Two of these blocks, one each side, carry a crawler's front wheel and slide with it in the frame. The origin is the wheel's axis and centre plane.

The wheel's hub face is at 46 mm, with a 64 mm recess, 11 mm deep, and a 47 mm bush flange, 2 mm thick, on its floor. The fixed axle is 30 mm in diameter and reaches 86 mm. A face seal half of 48 mm bore needs a housing of 64 mm, 11 mm deep, 1 mm from the hub. An 8 mm vertical pin, 12 mm behind the axis at 68 mm, locks the axle.

The frame wall is at 87 mm; rails on it, 16 mm wide and 29 mm above and below the axis, guide the block, with 4 mm weld fillets in the corners. A cross plate bolts on 176 mm behind the axis with M12 screws at ±16 mm height, 74 mm out. It pushes with up to 34.6 kN per block, 40 mm above the axis. 800 a year.

The push does not line up with the axle, so the block bends as well as carrying thrust: 34.6 kN × 40 mm = 1.4 kN m. A solid bar of 56 × 24.5 mm sees 25 MPa from thrust and 108 MPa from bending. Holes and chamfers raise that; I estimate 205 MPa at the worst place, against 240 at yield, still to be tested.

Bar, 76 mm hub and 46 mm thrust boss make an awkward shape to cut from solid, so it is investment-cast in steel. The seal's side, the bore and the rear end are then machined.

The boss stops 0.2 mm from the bush flange, and the seal's groove lies round it. The bar leaves 1 mm to each rail and 1.5 mm to the wall. Its outer long edges are chamfered 4 mm to pass the welds. It is symmetrical about its mid-height, so one casting serves both sides.

CAD program (CadQuery, mm):

```python
"""Yoke block. X points to the rear, Y up and Z out along the axle."""

import math
import cadquery as cq

IDLER_HALF = 46
BUSH_FLANGE = (47, 2)
SEAL_D = 64
SEAL_DEPTH = 11
SEAL_GAP = 1
SEAL_RAMP, SEAL_RAMP_AT, SEAL_LIP, SEAL_CORNER = 10, 2.6, (0.4, 1), 1  # a toric face seal's housing: the ramp's angle and start, the lip's height and land
STUB_D = 30
BOSS_D = 46
COLLAR_D = 76
THRUST_AT = BUSH_FLANGE[1] + 0.2 - SEAL_DEPTH  # the boss's thrust face, from the wheel hub's face
GROOVE_FLOOR = SEAL_GAP + SEAL_DEPTH
FRAME_HALF = 95
WALL = 8
INSIDE = FRAME_HALF - WALL
SIDE_PLAY = 1.5
WELD_ROOM = 4
YOKE_FRONT, YOKE_REAR, YOKE_H, YOKE_BOSS_T = -40, 176, 56, 14
YOKE_SCREW = 12
YOKE_SCREW_SPACING = 32
YOKE_THREAD = 24
AXLE_PIN_D = 8
YOKE_OUTER, YOKE_LEAD = INSIDE - SIDE_PLAY, 2
YOKE_INNER = IDLER_HALF + SEAL_GAP + YOKE_BOSS_T
YOKE_Y = 74
AXLE_PIN_AT = (12, 68)
COARSE = {8: 1.25, 10: 1.5, 12: 1.75, 16: 2, 20: 2.5}


def tan(degrees):
    return math.tan(math.radians(degrees))


def ramp_radius(diameter, depth):
    return diameter / 2 - (depth - SEAL_RAMP_AT) * tan(SEAL_RAMP)


def seal_groove():
    """What the standing half of a face seal takes away round a thrust boss."""
    lip, lead = SEAL_D / 2 - SEAL_LIP[0], 0.5
    corners = [
        (BOSS_D / 2, SEAL_GAP),
        (BOSS_D / 2, GROOVE_FLOOR),
        (ramp_radius(SEAL_D, SEAL_DEPTH), GROOVE_FLOOR),
        (SEAL_D / 2, SEAL_GAP + SEAL_RAMP_AT),
        (lip, SEAL_GAP + SEAL_LIP[1]),
        (lip, SEAL_GAP + lead),
        (lip + lead, SEAL_GAP),
    ]
    profile = cq.Sketch().polygon([*corners, corners[0]]).vertices(">Y").fillet(SEAL_CORNER)
    return cq.Workplane("XZ").placeSketch(profile).revolve(360, (0, 0, 0), (0, 1, 0))


def tapped(size, depth, pitch=None):
    """What a blind tapped hole takes away under x = 0: the thread, and the core hole three pitches deeper."""
    pitch = pitch or COARSE[size]
    core, floor = round(size - pitch, 1) / 2, -depth - 3 * pitch
    return (
        cq.Workplane("XY")
        .polyline([(floor - core / tan(59), 0), (floor, core), (-depth, core), (-depth, size / 2), (0, size / 2), (0, 0)])
        .close()
        .revolve(360, (0, 0, 0), (1, 0, 0))
    )


def yoke_casting():
    """The yoke block before it is machined."""
    blank = cq.Workplane("XY", origin=(YOKE_FRONT, 0, YOKE_INNER)).box(
        YOKE_REAR - YOKE_FRONT, YOKE_H, YOKE_OUTER - YOKE_INNER, centered=(False, True, False)
    )
    collar = cq.Workplane("XY", origin=(0, 0, YOKE_INNER)).circle(COLLAR_D / 2).extrude(-YOKE_BOSS_T)
    boss = (
        cq.Workplane("XY", origin=(0, 0, YOKE_INNER))
        .circle(BOSS_D / 2)
        .extrude(-(YOKE_INNER - IDLER_HALF - THRUST_AT))
    )
    return (
        blank.edges("|Z and <X").chamfer(6)
        .intersect(blank.edges("|X and >Z").chamfer(WELD_ROOM))
        .intersect(blank.edges(">X and >Z").chamfer(YOKE_LEAD))
        .union(collar)
        .union(boss)
    )


block = (
    yoke_casting()
    .faces("<Z")
    .workplane(origin=(0, 0, 0))
    .cskHole(STUB_D, STUB_D + 1.6, 90)
    .cut(seal_groove().translate((0, 0, IDLER_HALF)))
)

axle_pin = (
    cq.Workplane("XZ", origin=(AXLE_PIN_AT[0], 0, AXLE_PIN_AT[1]))
    .circle(AXLE_PIN_D / 2)
    .extrude(YOKE_H, both=True)
)
block = block.cut(axle_pin)

for height in (-YOKE_SCREW_SPACING / 2, YOKE_SCREW_SPACING / 2):
    block = block.cut(tapped(YOKE_SCREW, YOKE_THREAD).translate((YOKE_REAR, height, YOKE_Y)))

result = block
```
